Two plates, face to face, hold the five rollers of one row in a 60 mm omni wheel, and this is the inner one, with 300 needed a year. From the wheel's axle, five steel pins 2 mm across and 24 mm long lie crosswise at 23.5 mm, 72 degrees apart and half sunk in each plate; the rollers on them are 13 mm thick with sleeves 19.9 mm long, and the other plate has M2 screws between the rollers at 23.5 mm. The plate sits on an 11.95 mm pilot, is clamped by M3 screws on every other of six places on a 22 mm circle, and lets a 2 mm dowel through midway between two of them; one roller may carry 70 N, and floor edges of 1 mm must pass beneath.

The outline is flat and full of notches, which suits laser cutting; the pins' beds are milled afterwards. I take 2 mm 6061-T6: a half bed is 1 mm deep, so 1 mm of metal stays behind it.

Each notch is 20.5 mm wide, which gives the sleeve 0.6 mm of end play and leaves 1.75 mm of pin in the arm on either side. With 70 N on the middle of one roller, each pin end presses on this plate with 17.5 N over 1.75 mm², or 10 MPa. Just before the next roller takes over, 18 degrees off the middle, the nearer pin end takes about 56 N; half of it, 28 N, presses on this plate with 16 MPa, far below the 240 MPa at which 6061-T6 yields. Behind the roller the notch keeps 0.6 mm clear.

The arms end at 28.5 mm, 1.5 mm inside the rolling circle, so a 1 mm edge passes under them. Their tips are rounded.

The bore is 12 mm and centres the plate. Six 3.2 mm holes suit either set of screws. The dowel passes through a 2.2 mm hole, and the arm screws through 2.2 mm holes with their nuts on this plate's back.

The part in CadQuery (millimetres):

```python
"""Back star plate."""

import math
import cadquery as cq

M2_CLEAR = 2.2
SHEET = 2  # aluminium sheet
WHEEL_R = 30
ROLLERS = 5
ROLLER_D = 13
PIN_D, PIN_L = 2, 24
PIN_R = WHEEL_R - ROLLER_D / 2
STAR_R, NOTCH_W, NOTCH_GAP, TIP_R, NOTCH_R = 28.5, 20.5, 0.6, 1.2, 1
STAR_BORE, BOLT_R, BOLT_HOLES, BOLT_HOLE_D = 12, 11, 6, 3.2
ARM_SCREW_R = 23.5
DOWEL_CLEAR = 2.2


def star_blank():
    """Five arms, the first along x, with a notch for a roller between each two."""
    notch = (
        cq.Workplane("XY")
        .moveTo(2 * PIN_R, 0)
        .circle(WHEEL_R + NOTCH_GAP)
        .extrude(SHEET)
        .intersect(
            cq.Workplane("XY")
            .moveTo(PIN_R, 0)
            .rect(2 * ROLLER_D, NOTCH_W)
            .extrude(SHEET)
        )
        .edges("|Z")
        .edges("<X")
        .fillet(NOTCH_R)
    )
    star = cq.Workplane("XY").circle(STAR_R).extrude(SHEET)
    for i in range(ROLLERS):
        angle = (2 * i + 1) * 180 / ROLLERS
        star = star.cut(notch.rotate((0, 0, 0), (0, 0, 1), angle))
    return (
        star.edges("|Z")
        .filter(
            lambda e: math.hypot(e.Center().x, e.Center().y) > STAR_R - 0.01
            and abs(e.Center().y) > 0.01
        )
        .fillet(TIP_R)
    )


def grooved_star():
    """z = 0 is the grooved face, which meets the other plate of its row."""
    r, h = PIN_D / 2, PIN_L / 2
    s = r * math.sqrt(0.5)
    groove = (  # half of a pin's bed
        cq.Workplane("XY")
        .moveTo(0, -h - r)
        .threePointArc((s, -h - s), (r, -h))
        .lineTo(r, h)
        .threePointArc((s, h + s), (0, h + r))
        .close()
        .revolve(360, (0, 0, 0), (0, 1, 0))
        .translate((PIN_R, 0, 0))
    )
    plate = (
        star_blank()
        .pushPoints([(0, 0)])
        .circle(STAR_BORE / 2)
        .cutThruAll()
        .polarArray(BOLT_R, 0, 360, BOLT_HOLES)
        .circle(BOLT_HOLE_D / 2)
        .cutThruAll()
        .polarArray(ARM_SCREW_R, 0, 360, ROLLERS)
        .circle(M2_CLEAR / 2)
        .cutThruAll()
    )
    for i in range(ROLLERS):
        angle = (2 * i + 1) * 180 / ROLLERS
        plate = plate.cut(groove.rotate((0, 0, 0), (0, 0, 1), angle))
    return plate


result = (
    grooved_star()
    .pushPoints([(0, -BOLT_R)])  # the dowel passes here
    .circle(DOWEL_CLEAR / 2)
    .cutThruAll()
)
```
